The right arm of a toy robot is a hollow bent tube in two halves; this is the rear one. Datum: the elbow, with z up along the forearm, x outward and y rearward.

- Shoulder socket, itself in two halves that close from front and rear: a round seat of 7.0 mm radius about (−9.5, −7.9, 11.0), with a stop for the arm at x = −12.4, some 3 mm above the seat's centre. The socket's inner wall has a square opening, 5.5 mm across corners, centred 3.4 mm below the seat's centre. Behind that wall is a pocket 7.9 mm high, from x = −16.7 to −14.85. The socket must turn the arm and hold it.
- Front half: meets this one on y = 0 along the forearm and on y = −7.9 at the shoulder. It has 1.8 mm holes at z = −4.6 and near the seat's centre.
- Drill hand, also in halves: its 2.1 mm top wall begins at z = −9.1 and has a square opening 7.3 mm across corners.
- Load: 50 N down on the hand, or 15 N outward at its tip, z = −38.
- 200,000 a year.

Both neighbours close round the arm, so its ends can be headed like rivets. At the shoulder a ball of 6.9 mm radius has a flat toward the body. From the flat a square neck, 5.6 mm across corners, leads to a 7.6 mm head in the pocket. The square turns the arm, and its slight oversize takes up play as the socket closes. At the wrist a square neck of 7 mm carries a 9 mm flange behind the drill's wall.

The outward load is the hard one for the shoulder. 15 N at some 50 mm, against a stop about 6.4 mm above the neck, pulls with about 120 N; over the 15.7 mm² that both halves of the neck share, that is 8 MPa.

The seam steps with the bend, so that ball and both necks split at their middles and the ABS half leaves a two-plate mould without slides. The upper arm is about 2.3 to 2.8 mm thick, the ball 1.3 and its flat 2.6. Two 1.6 mm pins locate the halves and are cemented. No screw is needed, since socket and drill clamp both ends.

The model, in build123d:

```python
"""Right arm rear. It is drawn with x outward, as in the brief, and mirrored at the end: in the result x points toward the body, and the ball lies at x = +9.5."""

import math
from bisect import bisect
from functools import cache
from itertools import accumulate
from build123d import *

def mirrored(*points):
    """A symmetric outline from its corners on the left side."""
    return (*points, *((-x, v) for x, v in reversed(points) if x))


FRONT, REAR = -1, 1
LEFT, RIGHT = 1, -1
WALL = 1.3
DRAFT = 1.5
GAP = 0.15  # beside pieces that only lie together
MARK = 0.25  # depth of the fine recesses; the walls of every recess run along the draw
LEAD_IN = 0.3  # chamfer of bores, pins and shafts
SUNK = 0.35
ELBOW = {LEFT: (36.9, 4, 66), RIGHT: (37.7, 1.8, 64.6)}
FOREARM_TILT = {LEFT: 11, RIGHT: 28}
FOREARM_SPLAY = {LEFT: 4, RIGHT: 0}
BALL_X, BALL_Z, BALL_RADIUS, BALL_FLAT_X = 28.2, 78, 6.9, 25.3
UPPER_ARM = ((-3.3, 33.6, 41.5, 4.2), (0, 33.3, 41.4, 4.4), (3.3, 32.2, 40.8, 4.7), (6.6, 30, 39.6, 4.9), (9.3, 27.5, 37.9, 4.9), (12, 26.5, 35.6, 4.4),
             (14.3, 27, 32.6, 3))  # height, x0, x1, half depth
UPPER_ARM_LENGTH = 11
UPPER_ARM_WALL, BALL_FLAT_WALL = 2.3, 2.6
SEAM_STEP_X, SEAM_STEP_Z = (30.9, 31.9), (1.4, 4)  # where the seam leaves the tube for the middle of the ball
FOREARM = ((0.7, 4.9), (-0.6, 5.4), (-1.3, 6.2), (-5.5, 7.9), (-12, 8.8), (-17.5, 8), (-20, 6.6))  # height, radius
FOREARM_LENGTH, WRIST_RADIUS = 22, 6.3
FOREARM_ROOM = ((0, -0.5), (3.1, -0.8), (5.7, -4.6), (7, -8), (7.4, -12.5), (6.6, -17.5), (5, -20.4), (0, -20.7))  # thick at the elbow
FOREARM_DISC = (7.6, -10.3, 2, ((0, -0.4), (3.5, -0.4), (3.2, 1.5), (0, 1.8)))
FOREARM_CHANNEL = mirrored((3.2, -19.2), (3.5, -13), (1.4, -8.5), (1.4, -2.6))
FOREARM_RIBS, FOREARM_RIB_PITCH, FOREARM_RIB = 2, 1.4, (-3, 3, -5.5, -4.7)
CUFF_LENGTH, CUFF_RADIUS = 9, 8.2
CUFF = ((0, 1.2), (5.4, 0.9), (CUFF_RADIUS - 0.3, -2.9), (CUFF_RADIUS, 0.3 - CUFF_LENGTH), (0, -CUFF_LENGTH))
CUFF_LUG, CUFF_LUG_X = ((0, -6), (2.1, -6.3), (2.2, 0.35 - CUFF_LENGTH), (0, 0.25 - CUFF_LENGTH)), 8.1
CUFF_STRAP, CUFF_STRAP_FACE = mirrored((2.5, -CUFF_LENGTH - 0.9), (3.1, -3), (2.4, 0.6)), ((8.7, -11), (8.7, -4.5), (6.2, 1))
CUFF_ROOM = ((0, -0.1), (4.7, -0.4), (6.6, -3.3), (6.8, -7.4), (0, -7.7))
WRIST_NECK, WRIST_FLANGE = 7, 9  # square neck across its corners, and its flange
WRIST_LENGTH = {LEFT: 1.8, RIGHT: 2.5}
TENON, TENON_DROP = 5.6, 3.4  # square tenon that keys the ball in its cap, across its corners
TENON_HEAD_D = 7.6
TENON_HEAD_X = (21.6, 22.8)
FOREARM_SCREW_Z = -12.5
CUFF_PIN_Z, BALL_PIN = -4.6, (0.8, 0.6)
WELL_D, WELL_FLOOR, WELL_WALL = 4.7, 3, 1
BOSS_D, PILOT_D, CLEARANCE_D = 4.6, 1.8, 2.5
PILOT_DEPTH = 5.5
SPIGOT_D, SPIGOT_LENGTH = 4.4, 1.8
PIN_D = 1.6
PIN_LENGTH = 2.2
PIN_BOSS_D = 4
RUN = 0.2  # clearance on a diameter, and the float of what runs between two faces
RIB_DRAFT = 0.6


def through(rows, count):
    """Rows at even steps, on curves that pass through the given rows and never overshoot them."""
    steps = [math.hypot(b[0] - a[0], max(abs(v - u) for u, v in zip(a[1:4], b[1:4]))) for a, b in zip(rows, rows[1:])]
    rates = [[(v - u) / h for u, v in zip(a, b)] for a, b, h in zip(rows, rows[1:], steps)]
    slopes = [rates[0], *([2 * p * q / (p + q) if p * q > 0 else 0 for p, q in zip(a, b)] for a, b in zip(rates, rates[1:])), rates[-1]]
    run, out = [0, *accumulate(steps)], []
    for i in range(count):
        s = run[-1] * i / (count - 1)
        k = min(bisect(run, s), len(steps)) - 1
        t, h = (s - run[k]) / steps[k], steps[k]
        out.append(tuple((1 + 2 * t) * (1 - t) ** 2 * a + t * (1 - t) ** 2 * h * p + t * t * (3 - 2 * t) * b + t * t * (t - 1) * h * q
                         for a, b, p, q in zip(rows[k], rows[k + 1], slopes[k], slopes[k + 1])))
    return out


def pair(shape):
    return [shape, shape.mirror(Plane.YZ)]


def outline(points, radius=0.0, grow=0.0):
    """A polygon with rounded corners."""
    turn = sum(a[0] * b[1] - a[1] * b[0] for a, b in zip(points, (*points[1:], points[0])))
    with BuildSketch() as sketch:
        Polygon(*(points if turn > 0 else points[::-1]), align=None)
        if grow:
            offset(amount=grow, kind=Kind.INTERSECTION)
        if radius:
            fillet(sketch.vertices(), radius)
    return sketch.sketch


def panel(x0, x1, z0, z1, radius=0.6, grow=0.0):
    return outline(((x0 - grow, z0 - grow), (x1 + grow, z0 - grow), (x1 + grow, z1 + grow), (x0 - grow, z1 + grow)), radius + grow)


def prism(sketch, start, end, taper=0.0):
    """A sketch in x and z, drawn out from one depth to another."""
    with BuildPart() as drawn:
        extrude(Plane.XZ.offset(start) * sketch, end - start, taper=taper)
    return drawn.part


def pad(sketch, top, start, edge=0.4, reach=12):
    """A raised panel: the sketch drawn out from the depth start up to the face of top, its edge rounded."""
    with BuildPart() as raised:
        add(prism(sketch, start, start + reach, DRAFT))
        add(top, mode=Mode.INTERSECT)
        if edge:
            fillet(raised.faces().filter_by(lambda f: f.normal_at().Y < -0.3).sort_by(SortBy.AREA)[-1].edges(), edge)
    return raised.part


def dent(sketch, floor, start, reach=14, taper=-DRAFT):
    """What a recess takes away: the sketch drawn out from the face of floor."""
    with BuildPart() as sunk:
        add(prism(sketch, start, start + reach, taper))
        add(floor, mode=Mode.SUBTRACT)
    return sunk.part


@cache
def slab(profile, lift=0.0, width=80):
    """A wall that is straight along x and runs through two or three points (depth, z)."""
    with BuildPart() as wall:
        with BuildSketch(Plane.YZ):
            with BuildLine():
                curve = (ThreePointArc if len(profile) == 3 else Line)(*((-depth - lift, z) for depth, z in profile))
                Polyline(curve @ 1, (1, profile[-1][1]), (1, profile[0][1]), curve @ 0)
            make_face()
        extrude(amount=width / 2, both=True)
    return wall.part


def turned(profile, radius=0.0):
    """A solid about z from its outline (r, z), which starts and ends on the axis; radius rounds its corners."""
    with BuildPart() as solid:
        with BuildSketch(Plane.YZ) as sketch:
            add(outline(profile))
            if radius:
                fillet([v for v in sketch.vertices() if v.X > 0.01], radius)
        revolve(axis=Axis.Z)
    return solid.part


def side_disc(x, z, tilt, profile, radius=0.35, whole=False):
    """A round boss on the seam of the left side, its axis raised by tilt: the front half of it, or the whole."""
    disc = turned(profile, radius).moved(Location((x, 0, z), (0, 90 - tilt, 0)))
    return disc if whole else disc.split(Plane.XZ)


def post(x, z, d, start, end, taper=0.0):
    """A round pin along the draw, d across at the depth start; a positive taper narrows it toward end."""
    plane = Plane((x, -start, z), x_dir=(1, 0, 0), z_dir=(0, start - end, 0))
    length = abs(end - start)
    if taper:
        return Solid.make_cone(d / 2, d / 2 - length * math.tan(math.radians(taper)), length, plane)
    return Solid.make_cylinder(d / 2, length, plane)


def peg(x, z, d, root, tip):
    """A peg with a chamfered tip, from one depth to another."""
    with BuildPart() as stud:
        add(post(x, z, d, root, tip))
        chamfer(stud.faces().sort_by(Axis.Y)[-1].edges(), LEAD_IN)
    return stud.part


def wells(screws):
    """The wells in a rear half that the screws go down."""
    return [post(x, z, WELL_D, WELL_FLOOR, 34, -RIB_DRAFT) for x, z in screws]


def bosses(side, screws, dowels=()):
    """The posts that reach from the wall to the seam"""
    across = BOSS_D if side == FRONT else WELL_D + 2 * WELL_WALL
    return [post(x, z, d, -1, 34, -RIB_DRAFT) for places, d in ((screws, across), (dowels, PIN_BOSS_D)) for x, z in places]


def bores(side, screws, dowels=(), pilot=PILOT_DEPTH):
    """Pilot and pin holes in a front half; screw holes in a rear one, and the seats on whose floor the spigots are clamped"""
    if side == FRONT:
        pin_holes = [post(x, z, PIN_D + RUN, 0, PIN_LENGTH + 0.4) for x, z in dowels]
        return [post(x, z, PILOT_D, 0, pilot, RIB_DRAFT) for x, z in screws] + pin_holes
    steps = ((CLEARANCE_D, SPIGOT_LENGTH, WELL_FLOOR + 0.3), (SPIGOT_D + RUN, 0, SPIGOT_LENGTH))
    return [post(x, z, *step) for x, z in screws for step in steps]


def pins(side, screws, dowels=()):
    """What reaches past the seam: the spigots of a front half's bosses, or a rear half's pins"""
    if side == FRONT:
        return [peg(x, z, SPIGOT_D, 0, -SPIGOT_LENGTH) - post(x, z, PILOT_D, 1, -2) for x, z in screws]
    return [peg(x, z, PIN_D, 0, -PIN_LENGTH) for x, z in dowels]


def handed(shape, hand):
    """A shape that is drawn for the left side, mirrored for the right."""
    return shape if hand == LEFT else shape.mirror(Plane.YZ)


def elbow(hand):
    """Where an arm's own frame lies, drawn as a left arm."""
    return Location(ELBOW[hand], (-FOREARM_TILT[hand], 0, 0))


def ball_centre(hand):
    return (elbow(hand).inverse() * Location((BALL_X, 0, BALL_Z))).position


def splay(hand):
    return Location((0, 0, 0), (0, -FOREARM_SPLAY[hand], 0))


def upper_arm(hand, side, wall=0.0):
    """The bent tube from the elbow to the ball, from one side to well past its seam; with wall, its hollow, which leaves the elbow solid."""
    ball, x, ovals = ball_centre(hand), ELBOW[hand][0], []
    for height, x0, x1, depth in through(UPPER_ARM[2:-1] if wall else UPPER_ARM, 10):
        share = height / UPPER_ARM_LENGTH
        lean = min(max(share, 0), 1)
        centre = Vector((x0 + x1) / 2 - x, ball.Y * lean, ball.Z * share)
        across, along = (x1 - x0) / 2 - (1 + 0.2 * lean) * wall, side * (depth - 1.2 * wall)
        points = [centre + (across * math.sin(k * math.pi / 8), along * math.cos(k * math.pi / 8), 0) for k in range(-6, 7)]
        ovals.append(Face(Wire([Edge.make_spline(points, parameters=list(range(13))), Edge.make_line(points[-1], points[0])])))
    with BuildPart() as tube:
        loft(ovals)
    return tube.part


def shoulder_ball(centre, side, grow=0.0, grow_flat=0.0):
    """The root of an arm: a ball with a flat toward the body, which has draft for the half on side."""
    flat = Vector(centre) + (BALL_FLAT_X - BALL_X - grow_flat, 0, 0)
    with BuildPart() as ball:
        with Locations(Location(centre, (0, 90, 0)) * Rotation(0, 0, 90)):
            Sphere(BALL_RADIUS + grow)
        split(bisect_by=Plane(flat, z_dir=(1, -side * math.tan(math.radians(1)), 0)))
    return ball.part


def barrel(grow=0.0):
    """The left forearm."""
    (top, top_r), (low, low_r) = FOREARM[0], FOREARM[-1]
    with BuildPart() as solid:
        with BuildSketch(Plane.YZ):
            with BuildLine():
                Spline(*((r + grow, z) for z, r in FOREARM[2:]))
                Polyline((low_r + grow, low), (WRIST_RADIUS + grow, low - 0.3), (WRIST_RADIUS + grow, 0.3 - FOREARM_LENGTH - grow),
                         (0, -FOREARM_LENGTH - grow), (0, top + 0.3 + grow), *((r + grow, z + grow * (k == 0)) for k, (z, r) in enumerate(FOREARM[:3])))
            make_face()
        revolve(axis=Axis.Z)
    return solid.part


def forearm_skin(side):
    """The left forearm with its side discs; it has a channel in front and two ribs behind."""
    with BuildPart() as skin:
        add(barrel())
        add(pair(side_disc(*FOREARM_DISC, whole=True)))
        if side == FRONT:
            add(dent(outline(FOREARM_CHANNEL, 0.5), barrel(-SUNK), 4, 7), mode=Mode.SUBTRACT)
        else:
            add([pad(Pos(0, k * FOREARM_RIB_PITCH) * panel(*FOREARM_RIB, 0.3), barrel(MARK), 4, 0, 7) for k in range(FOREARM_RIBS)])
    return skin.part.rotate(Axis.Z, 0 if side == FRONT else 180)


def cuff_skin(side):
    """The right cuff with its side lugs; in front it has a strap, whose foot keys the drill."""
    with BuildPart() as skin:
        add(turned(CUFF, 0.5))
        add(pair(turned(CUFF_LUG, 0.5).moved(Location((CUFF_LUG_X, 0, 0)))))
        add(wrist(RIGHT).moved(Location((0, 0, -CUFF_LENGTH), (0, 180, 0))))
        if side == FRONT:
            add(pad(outline(CUFF_STRAP, 0.5), slab(CUFF_STRAP_FACE), 0, 0, 10))
    return skin.part.rotate(Axis.Z, 0 if side == FRONT else 180)


def arm_side(hand, side):
    """All that lies on one side of an arm's seam, which steps forward from the forearm to the ball."""
    ball, x = ball_centre(hand), ELBOW[hand][0]
    with BuildPart() as space:
        for at, start, end in ((0, *SEAM_STEP_Z), (SEAM_STEP_X[0], *SEAM_STEP_Z), (SEAM_STEP_X[1], 0, ball.Z), (80, 0, ball.Z)):
            with BuildSketch(Plane.YZ.offset(at - x)):
                add(outline(((0, -60), (0, start), (ball.Y, end), (ball.Y, 50), (50 * side, 50), (50 * side, -60))))
        loft(ruled=True)
    return space.part


def wrist(hand, grow=0.0):
    """The square neck and the flange that hold a hand, rising from z = 0; with grow, the neck's seat"""
    length = WRIST_LENGTH[hand]
    with BuildPart() as stub:
        with BuildSketch(Plane.XY.offset(-0.9)):
            RegularPolygon(WRIST_NECK / 2 + grow, 4)
        extrude(amount=length + 1.3)
        if not grow:
            add(turned(((0, length - 0.15), (WRIST_FLANGE / 2, length), (WRIST_FLANGE / 2, length + 1.1), (0, length + 1.25))))
    return stub.part


def tenon(hand):
    """The square neck by which the cap turns the arm, and the head that keeps the arm from being pulled out"""
    ball, (start, end) = ball_centre(hand), TENON_HEAD_X
    face = Plane((start - ELBOW[hand][0], ball.Y, ball.Z - TENON_DROP), x_dir=(0, 1, 0), z_dir=(1, 0, 0))
    with BuildPart() as key:
        with BuildSketch(face):
            Circle(TENON_HEAD_D / 2)
        extrude(amount=end - start)
        chamfer(key.edges().filter_by(GeomType.CIRCLE), LEAD_IN)
        with BuildSketch(face):
            RegularPolygon(TENON / 2, 4)
        extrude(amount=BALL_FLAT_X + 0.5 - start)
    return key.part


def arm_fasteners(hand, side, feature):
    """Bosses, bores or pins of an arm: a pin in the ball, and a screw in the forearm or a second pin in the cuff."""
    ball = ball_centre(hand)
    low = feature(side, [(0, FOREARM_SCREW_Z)]) if hand == LEFT else feature(side, [], [(0, CUFF_PIN_Z)])
    placed = [(s, splay(hand)) for s in low] + [(s, Location(ball)) for s in feature(side, [], [BALL_PIN])]
    return [(s if side == FRONT else s.mirror(Plane.XZ)).moved(place) for s, place in placed]


@cache
def arm_skin(hand, side):
    with BuildPart() as skin:
        add((forearm_skin(side) if hand == LEFT else cuff_skin(side)).moved(splay(hand)))
        add([upper_arm(hand, side), shoulder_ball(ball_centre(hand), side), tenon(hand)])
        add(arm_side(hand, side), mode=Mode.INTERSECT)
        if (hand, side) == (LEFT, REAR):
            add([s.mirror(Plane.XZ).moved(splay(hand)) for s in wells([(0, FOREARM_SCREW_Z)])], mode=Mode.SUBTRACT)
    return handed(skin.part, hand)


@cache
def arm_room(hand, side):
    """The hollow of half an arm"""
    if hand == LEFT:
        low = [turned(FOREARM_ROOM), wrist(hand, GAP).moved(Location((0, 0, -FOREARM_LENGTH + 0.4)))]
    else:
        low = [turned(CUFF_ROOM)]
    with BuildPart() as room:
        add([*(s.moved(splay(hand)) for s in low), upper_arm(hand, side, UPPER_ARM_WALL), shoulder_ball(ball_centre(hand), side, -WALL, -BALL_FLAT_WALL)])
        add(arm_side(hand, side), mode=Mode.INTERSECT)
        add(arm_fasteners(hand, side, bosses), mode=Mode.SUBTRACT)
        if holes := arm_fasteners(hand, side, bores):
            add(holes)
    return handed(room.part, hand)


def arm_pins(hand, side):
    return [handed(pin, hand) for pin in arm_fasteners(hand, side, pins)]


with BuildPart() as shell:
    add(arm_skin(RIGHT, REAR))
    add(arm_room(RIGHT, REAR), mode=Mode.SUBTRACT)
    add(arm_pins(RIGHT, REAR))

result = shell.part
```
